A side port on our turbomolecular pump draws gas from a second chamber. Loose bits over 1 mm must not get through it to the rotor, whose blades run at 60,000 rpm with 1 mm of clearance at their tips. Please design the part that stops them.

It goes into the port's tube from the pump end. There the bore is 19 mm across and ends at a shoulder round an 18 mm opening. A circlip behind the part leaves 0.3 to 0.4 mm between itself and the shoulder. Gas flows from the opening towards the circlip at low pressure, and should be held back as little as possible. Everything there is in clean vacuum, so no coating or loose fibre. We build 2,000 pumps a year, with one such port each.

A flat perforated disc does this job, since the shoulder and circlip already hold its rim. I laser cut it from 0.3 mm stainless 304, which fills the space in front of the circlip and needs no coating in vacuum.

The disc is 18.7 mm across. That drops into the 19 mm bore with 0.15 mm to spare all round, and still overlaps the shoulder by 0.2 mm when it lies fully to one side.

The holes are 1 mm, the largest bit that may pass. They stand in a hexagonal pattern at 1.3 mm pitch, which opens 0.785 / 1.46 = 54% of the perforated area. The webs between them are then 0.3 mm, as wide as the sheet is thick; a closer pitch would make them narrower than that. The pattern stops inside the 18 mm opening, so the shoulder covers no holes and bears on a plain rim.

The part in build123d (millimetres):

```python
"""Strainer."""

from build123d import *

STRAINER_R = 9.5
STRAINER_T = 0.3
STRAINER_HOLE = 1
STRAINER_PITCH = 1.3
STRAINER_DISC_R = STRAINER_R - 0.15
STRAINER_HOLES = [at.position for at in HexLocations(STRAINER_PITCH / 2, 17, 15) if at.position.length < STRAINER_R - 1.3]

with BuildPart() as strainer:
    with BuildSketch():
        Circle(STRAINER_DISC_R)
        with Locations(STRAINER_HOLES):
            Circle(STRAINER_HOLE / 2, mode=Mode.SUBTRACT)
    extrude(amount=STRAINER_T)

result = strainer.part
```
